- Job: a short arm on the chassis of a driverless street sweeper. It carries one foot of the body cage's rear hoop and steadies the bin lift.
- Datum: x outward from the rail's outer face, y backward from the hoop's middle, z up from the rail's middle.
- Rail: welded tube, 40 x 60 x 3 mm; its outer face is 60 mm high.
- Hoop foot: 30 mm square tube, standing at z = 30, centred on x = 164, y = 0.
- Gusset of the bin lift: 10 mm plate, welded on at y = 20, x = 24 to 34, z = -26 to 26.
- Splash plate, 2 mm: welded on at y = 20, from x = 36 outward, up to z = 22.
- Keep clear of the rising tyre: radius 255 mm about y = -240, z = -173. Stay inside x = 200.
- Loads: 0.9 kN down at the hoop over bumps; 2.6 kN vertically at the gusset with the lift at work, standing still.
- Road spray and salt. 400 a year.

The arm has to meet a 60 mm rail face, hold a foot at the rail's top and offer a flat rear face to two plates. The rail's own tube does all three: S235, 40 x 60 x 3 mm, sawn square at both ends and welded on with the 60 mm side upright. No second size has to be stocked.

The tube is 186 mm long. The hoop's foot ends at about x = 179, so some 7 mm is left outside it for the weld.

A plain sawn tube is open at its outer end, 34 x 54 mm, right beside the tyre: spray and salt get in, where paint hardly reaches, and rust the tube from inside. So a 3 mm steel cap, 36 x 56 mm, closes it; it ends at x = 189, inside the limit of 200. It leaves 2 mm of the tube's end free for a weld all round, which is laid before the arm goes on the chassis, as the splash plate later runs past the cap's rear edge. The weld to the rail, also all round, closes the inner end. Painting comes last.

Depth is limited by the tyre. The lower front edge, at y = -20, z = -30, lies 262 mm from the tyre's centre, outside the 255 mm limit. A 60 mm square tube reaching forward from the gusset would come to 246 mm and foul it.

The hoop bends it little: 0.9 kN x 164 mm = 148 N m at the root, or about 17 MPa. The gusset's 2.6 kN acts only 29 mm out, but on one wall of the tube; that place is to be tested.

The model, in FreeCAD:

```python
"""Rear outrigger. Here z runs outward from the rail's outer face, x backward and y up."""

import math
import FreeCAD as App
import Part
from FreeCAD import Vector


def window(x0, x1, y0, y1, r):
    """A rectangle with round corners, by its edges."""
    m = r * (1 - math.sqrt(0.5))
    edges = [
        Part.LineSegment(Vector(x0 + r, y0, 0), Vector(x1 - r, y0, 0)),
        Part.Arc(Vector(x1 - r, y0, 0), Vector(x1 - m, y0 + m, 0), Vector(x1, y0 + r, 0)),
        Part.LineSegment(Vector(x1, y0 + r, 0), Vector(x1, y1 - r, 0)),
        Part.Arc(Vector(x1, y1 - r, 0), Vector(x1 - m, y1 - m, 0), Vector(x1 - r, y1, 0)),
        Part.LineSegment(Vector(x1 - r, y1, 0), Vector(x0 + r, y1, 0)),
        Part.Arc(Vector(x0 + r, y1, 0), Vector(x0 + m, y1 - m, 0), Vector(x0, y1 - r, 0)),
        Part.LineSegment(Vector(x0, y1 - r, 0), Vector(x0, y0 + r, 0)),
        Part.Arc(Vector(x0, y0 + r, 0), Vector(x0 + m, y0 + m, 0), Vector(x0 + r, y0, 0)),
    ]
    return Part.Face(Part.Wire([e.toShape() for e in edges]))


RAIL_TUBE = (40, 60, 3)
Z = Vector(0, 0, 1)


def box_section(section, length):
    w, h, wall = section
    outer = window(-w / 2, w / 2, -h / 2, h / 2, 1.5 * wall)
    inner = window(wall - w / 2, w / 2 - wall, wall - h / 2, h / 2 - wall, 0.5 * wall)
    return outer.extrude(Z * length).cut(inner.extrude(Z * length))


REAR_X = 330
OUTRIGGER_X = 536
CAP = (36, 56, 3)  # closes the outer end: width, height, thickness; 2 mm of the tube's end stay free round it for the weld
length = OUTRIGGER_X - REAR_X - RAIL_TUBE[0] / 2

piece = box_section(RAIL_TUBE, length)
w, h, t = CAP
cap = window(-w / 2, w / 2, -h / 2, h / 2, 2.5).translated(Z * length).extrude(Z * t)

result = piece.fuse(cap).removeSplitter()
Part.show(result)
```
